- Floor of a lifting robot's welded frame; 400 a year, indoors.
- Datum: robot centre, nose at −y. Underside 28 mm above ground.
- Surrounding steel bands: inner faces x ±357, y ±458; ends bowed at radius 1,003, then 323; sides straight to y ±215, then bowed inward at radius 497.
- Casters sweep 137 mm circles at (±220, −300) and (±249, 305); the rear pair also tilts 3.5°.
- Wheels 200 x 50 at (±290, 0), axles 100 above ground. For removal they move 29 outward, then down.
- Reached from below: 34 mm washers at (±185, ±140); towing hooks at (±165, ±414).
- Centre: camera ring 56, feet M5 at (±48, 0). Speaker (0, −120): mouth 50, M4 on a 54 square.
- Battery tray 268 x 169 at (0, 339): M5 at x ±124, y 339 ±11.
- M5 pairs, ±33 in y: (−66, 211), (−112, 211), (270, −150). M5: (±76, 443). M4: (−182, 179), (−162, 215).
- Rocker pivots load the frame with up to 3.6 kN each at (±249, 120).

The plate closes the frame from below and ties its upright plates together, so I make it one flat piece of 5 mm S355. Laser cutting gives the outline and every opening in one pass. The plate is powder-coated with the welded frame.

- **Casters:** 142 mm holes in front. The rear ones are 148 mm, because those casters also tilt.
- **Wheels:** each opening is two overlapping rectangles. One is 56 x 180 mm at the running position; the other is 56 x 206 mm and 29 mm further out, so that a whole 200 mm wheel drops through.
- **Access:** 38 mm holes pass the guide rods' washers, and 22 mm holes take the towing hooks.
- **Battery:** a 190 x 130 mm opening saves weight, and the tray covers it.
- **Units:** fourteen M5 and six M4 threads are tapped straight into the plate. Its 5 mm give the M5 screws one diameter of thread, enough for light units, and no loose nuts are needed underneath.

CAD program (FreeCAD, mm):

```python
"""Base plate. x and y run from the robot's centre; z = 0 is the plate's underside, 28 above ground."""

import FreeCAD as App
import Part
from FreeCAD import Vector

X = Vector(1, 0, 0)
Z = Vector(0, 0, 1)
SIDES = (1, -1)  # the robot's left, then its right
QUADS = ((1, -1), (-1, -1), (1, 1), (-1, 1))  # front left, front right, rear left, rear right
LENGTH = 950
WIDTH = 720
FLANK_FLAT = 215
BAND_T = 3
STRIP_T = 14
RAIL = (6, [(6, 1003, 6), (44.5, 323, 0)])
RAIL_Y = LENGTH / 2 - STRIP_T
SKIRT = (2 * FLANK_FLAT, [(15, 497, 0)])
BASE_T = 5
CASTER_X = 220
CASTER_Y = 300
CASTER_WELL = 142
TOW_AT, TOW_HOLE = (165, 414), 22  # for a towing hook, at both ends
WHEEL_D = 200
WHEEL_W = 50
TRACK = 580
WHEEL_PULL = 29  # drawn this far off its shaft, a wheel drops through the base plate
ROCKER_X = 243
ROCKER_T = 12
ROCKER_MID = ROCKER_X + ROCKER_T / 2
REAR_CASTER_Y = 305
REAR_WELL = 148
GUIDE_X = 185
GUIDE_Y = 140
GUIDE_ACCESS = 38
BATTERY_Y = 339
STRAP_SCREWS = [(x, y) for x in (-124, 124) for y in (-11, 11)]
CAMERA_HOLE = 62
CAMERA_FOOT_X = 48
SPEAKER_AT, SPEAKER_HOLES, SPEAKER_MOUTH = (0, -120), 54, 50
CONTACTORS_AT, PRECHARGE_AT, CHOPPER_AT, FLOOR_UNIT_HOLES = [(-66, 211), (-112, 211)], (-172, 197), (270, -150), 66
BLOCK_Y = 453
BLOCK_T = 20
BLOCK_SCREW_X = 76


def grid(w, h, at=(0, 0)):
    return [(at[0] + sx * w / 2, at[1] + sy * h / 2) for sx, sy in QUADS]


def about(at, points):
    return [(at[0] + x, at[1] + y) for x, y in points]


def turn(v, angle):
    return App.Rotation(Z, angle).multVec(v)


def track(strip, thick, rise):
    """The right half of the line that runs rise above a bent strip's underside.

    Each run is given by its points: two for a line, three for an arc.
    """
    middle, legs = strip
    p, way, runs = Vector(0, rise, 0), X, []
    for angle, radius, flat in [(0, 0, middle / 2), *legs]:
        if angle:
            centre = p + turn(way, 90) * (radius + thick - rise if angle > 0 else -radius - rise)
            half, end = (centre + turn(p - centre, a) for a in (angle / 2, angle))
            runs.append([p, half, end])
            p, way = end, turn(way, angle)
        if flat:
            end = p + way * flat
            runs.append([p, end])
            p = end
    return runs


def mirrored(runs, sx, sy):
    return [[Vector(sx * p.x, sy * p.y, 0) for p in run] for run in runs]


def disc(d, at):
    return Part.makeCylinder(d / 2, BASE_T, Vector(at[0], at[1], 0))


def rounded_block(w, h, r, at):
    block = Part.makeBox(w, h, BASE_T, Vector(at[0] - w / 2, at[1] - h / 2, 0))
    return block.makeFillet(r, [e for e in block.Edges if e.BoundBox.ZLength > BASE_T / 2])


GUIDES = grid(2 * GUIDE_X, 2 * GUIDE_Y)
CAMERA_FEET = [(s * CAMERA_FOOT_X, 0) for s in SIDES]
FLOOR_UNIT_SCREWS = [(x, y + s * FLOOR_UNIT_HOLES / 2) for x, y in (*CONTACTORS_AT, CHOPPER_AT) for s in SIDES]
PRECHARGE_SCREWS = about(PRECHARGE_AT, [(-10, -18), (10, 18)])
BLOCK_SCREWS = [(s * BLOCK_SCREW_X, BLOCK_Y - BLOCK_T / 2) for s in SIDES]
SPEAKER_SCREWS = grid(SPEAKER_HOLES, SPEAKER_HOLES, SPEAKER_AT)
BASE_TAPS = {4: SPEAKER_SCREWS + PRECHARGE_SCREWS, 5: CAMERA_FEET + FLOOR_UNIT_SCREWS + BLOCK_SCREWS + about((0, BATTERY_Y), STRAP_SCREWS)}
CASTER_SPOTS = [(s * x, y) for x, y in ((CASTER_X, -CASTER_Y), (ROCKER_MID, REAR_CASTER_Y)) for s in SIDES]

front = [[Vector(p.x, p.y - RAIL_Y, 0) for p in run] for run in track(RAIL, BAND_T, BAND_T)]
side = [[Vector(WIDTH / 2 - p.y, -p.x, 0) for p in run] for run in track(SKIRT, BAND_T, BAND_T)]
quarter = [*front, *side, [front[-1][-1], side[-1][-1]]]
half = quarter + mirrored(quarter, 1, -1)
outline = half + mirrored(half, -1, 1)
edges = [Part.Arc(*run).toShape() if len(run) == 3 else Part.makeLine(*run) for run in outline]
plate = Part.Face(Part.Wire(Part.sortEdges(edges)[0])).extrude(Vector(0, 0, BASE_T))

holes = []
for spots, d in ((CASTER_SPOTS[:2], CASTER_WELL), (CASTER_SPOTS[2:], REAR_WELL), (grid(2 * TOW_AT[0], 2 * TOW_AT[1]), TOW_HOLE)):
    holes += [disc(d, at) for at in spots]
for x, length in ((TRACK / 2, WHEEL_D - 20), (TRACK / 2 + WHEEL_PULL, WHEEL_D + 6)):
    holes += [rounded_block(WHEEL_W + 6, length, 4, (s * x, 0)) for s in SIDES]
holes += [disc(GUIDE_ACCESS, at) for at in GUIDES]
holes.append(rounded_block(190, 130, 20, (0, BATTERY_Y)))  # closed by the battery's tray
holes.append(disc(CAMERA_HOLE, (0, 0)))
holes.append(disc(SPEAKER_MOUTH, SPEAKER_AT))
for size, points in BASE_TAPS.items():
    holes += [disc(size, at) for at in points]

for hole in holes:
    plate = plate.cut(hole)

result = plate.removeSplitter()
Part.show(result)
```
